The base axis of our robot has its motor standing upright beside the axis, shaft down, in an oil room. Design the pinion on that shaft.

Measure downward from the motor's flange face. The shaft is 32 mm across, from a shoulder at 8 to its end at 58, with a 10 mm wide key and an M10 thread in the end. The mating gear has 90 teeth, module 2.5, 20° pressure angle, and lies between 88 and 114. The centre distance is 150 mm. A reducer's rear face closes the room at 115, and below 62 the pocket round the shaft is 88 mm across.

Peak torque is 58 N m in both directions, at up to 3,010 rpm. The pinion must come out with the motor. One per robot, 1,000 a year.

A centre distance of 150 mm with 90 teeth of module 2.5 leaves 30 teeth for the pinion, 80 mm over the tips, which passes the 88 mm pocket. The shaft ends 30 mm above the mating gear, so the pinion carries its teeth on a long hub: 105 mm overall, 52 mm across, with 28 mm of teeth at the lower end.

The hub seats on the motor's shoulder. A screw and washer clamp it from below. Only 2 mm remain to the reducer, so both sit in a recess 41 mm wide and 20 deep.

At peak the teeth carry 58 / 0.0375 = 1,550 N. They are hobbed in 16MnCr5 and case-hardened for running in oil at 11.8 m/s; the bore is then ground. Each tooth is 0.1 mm thin for backlash. The broached keyway leaves 6 mm of hub wall at its corners.

CAD program (FreeCAD, mm):

```python
"""Pinion of the base axis, A1. Its toothed lower end, 113 mm below the motor's flange face, lies on z = 0; z points up to the motor."""

import math
import FreeCAD as App
import Part
from FreeCAD import Vector


def polar(radius, angle):
    return Vector(radius * math.cos(math.radians(angle)), radius * math.sin(math.radians(angle)), 0)


Z = Vector(0, 0, 1)
MOTOR_SHAFT, MOTOR_SHOULDER = 32, 8
REDUCER_LENGTH = 125
BASE_TOP = 345
A1_MODULE = 2.5
A1_TEETH = 30
A1_FACE = 28
A1_MOTOR_Z = 585
BACKLASH = 0.1


def stepped(outer, inner, edge=0.5):
    """Turned profile from (diameter, z from, z to) steps, its outside corners chamfered."""
    points = [(d / 2, z) for d, *ends in outer for z in ends] + [(d / 2, z) for d, *ends in inner for z in ends][::-1]
    profile = []
    for a, b, c in zip(points[-1:] + points[:-1], points, points[1:] + points[:1]):
        convex = (b[0] - a[0]) * (c[1] - b[1]) > (b[1] - a[1]) * (c[0] - b[0])
        if convex and min(math.dist(a, b), math.dist(b, c)) > 2 * edge:
            profile += [tuple(u + (v - u) * edge / math.dist(b, n) for u, v in zip(b, n)) for n in (a, c)]
        else:
            profile.append(b)
    return profile


def keyway(width, top, z0, z1):
    return Part.makeBox(top, width, z1 - z0, Vector(0, -width / 2, z0))


MAIN_KEYWAY = (10, 19.3)
END_WASHER = 40


def tooth_half(module, pitch, r, backlash):
    """Half the angle that a 20 degree involute tooth takes at radius r."""
    involute = lambda a: math.tan(a) - a
    pressure = math.radians(20)
    return math.degrees((math.pi * module / 2 - backlash) / (2 * pitch) + involute(pressure) - involute(math.acos(min(1, pitch * math.cos(pressure) / r))))


def spur_teeth(module, teeth, backlash, z0, z1):
    """Toothed bar that trims the blank, a tooth on +x."""
    pitch = module * teeth / 2
    root, tip = pitch - 1.25 * module, pitch + 1.05 * module

    def flank(r, s, turn):
        return polar(r, turn + s * tooth_half(module, pitch, r, backlash))

    edges = []
    for k in range(teeth):
        a, b = 360 * k / teeth, 360 * (k + 1) / teeth
        edges += [
            Part.Arc(*[flank(r, -1, a) for r in (root, pitch, tip)]).toShape(),
            Part.LineSegment(flank(tip, -1, a), flank(tip, 1, a)).toShape(),
            Part.Arc(*[flank(r, 1, a) for r in (tip, pitch, root)]).toShape(),
            Part.LineSegment(flank(root, 1, a), flank(root, -1, b)).toShape(),
        ]
    face = Part.Face(Part.Wire(edges))
    face.translate(Vector(0, 0, z0))
    return face.extrude(Vector(0, 0, z1 - z0))


def tip_d(module, teeth):
    return module * (teeth + 2)


A1_GEAR_Z = BASE_TOP + REDUCER_LENGTH + 1
A1_PINION_LENGTH, A1_PINION_SINK = A1_MOTOR_Z - MOTOR_SHOULDER - A1_GEAR_Z - 1, 20
A1_PINION = stepped(
    [(tip_d(A1_MODULE, A1_TEETH), 0, A1_FACE), (52, A1_FACE, A1_PINION_LENGTH)],
    [(END_WASHER + 1, 0, A1_PINION_SINK), (MOTOR_SHAFT, A1_PINION_SINK, A1_PINION_LENGTH)],
)

points = [Vector(r, 0, z) for r, z in A1_PINION]
blank = Part.Face(Part.makePolygon(points + points[:1])).revolve(Vector(0, 0, 0), Z, 360)
# Turn the blank's seam into a tooth gap, where the keyway also clears it from the bore
blank = blank.rotated(Vector(0, 0, 0), Z, 180 / A1_TEETH)

part = blank.cut(keyway(*MAIN_KEYWAY, 0, A1_PINION_LENGTH))
part = part.common(spur_teeth(A1_MODULE, A1_TEETH, BACKLASH, -1, A1_PINION_LENGTH + 1))

result = part
Part.show(result)
```
